The top of a robot's wooden head has a square recess, 70 mm wide and 3 mm deep, with 3.5 mm radii in its corners. Below it a well, 54 mm square, holds an infrared receiver that looks straight up and takes a handset's signals off the ceiling. A metal bar, 3 mm wide and 3 mm high, lies across the recess from corner to corner and divides it. I want the two halves covered so that the receiver still works but visitors can't see it. The covers should lie flush with the wood, and lift off with the bar as one lid when we service the receiver. They carry nothing but part of a light fur tuft. With two to a robot, that makes two a year.

The cover has to look black and still pass infrared. There is a black grade of acrylic that does this, and at 3 mm thick it lies flush in the recess.

Each window is half of a 69.6 mm square, cut along the diagonal. That leaves 0.2 mm to the wood on every side, so the lid lifts out without sticking. Its corners have the recess's radius of 3.5 mm. The long edge keeps 0.1 mm from the bar, which suits a glue joint; window, bar and window then make one lid.

The well is smaller than the recess, so a ledge about 8 mm wide carries the windows along two sides, and no screws are needed. Both halves are the same piece, turned half round.

The part is flat, so it is simply laser-cut from sheet.

The part in OpenSCAD (millimetres):

```openscad
// Window.

$fn = 96;

WOOD_FIT = 0.2;
POCKET_R = 3.5;  // corners that a 6 mm router bit leaves
HEAD_TURN = 45;
WINDOW_W = 70;
WINDOW_T = 3;
BAR_W = 3;

module rounded_square(size, r) {
    offset(r = r)
        square(size - 2 * r, center = true);
}

// Half of the rebate, to the right of the bar.
module window_outline() {
    intersection() {
        rotate(HEAD_TURN)
            rounded_square(WINDOW_W - 2 * WOOD_FIT, POCKET_R);
        translate([BAR_W / 2 + 0.1, -WINDOW_W])
            square([WINDOW_W, 2 * WINDOW_W]);
    }
}

linear_extrude(WINDOW_T)
    window_outline();
```
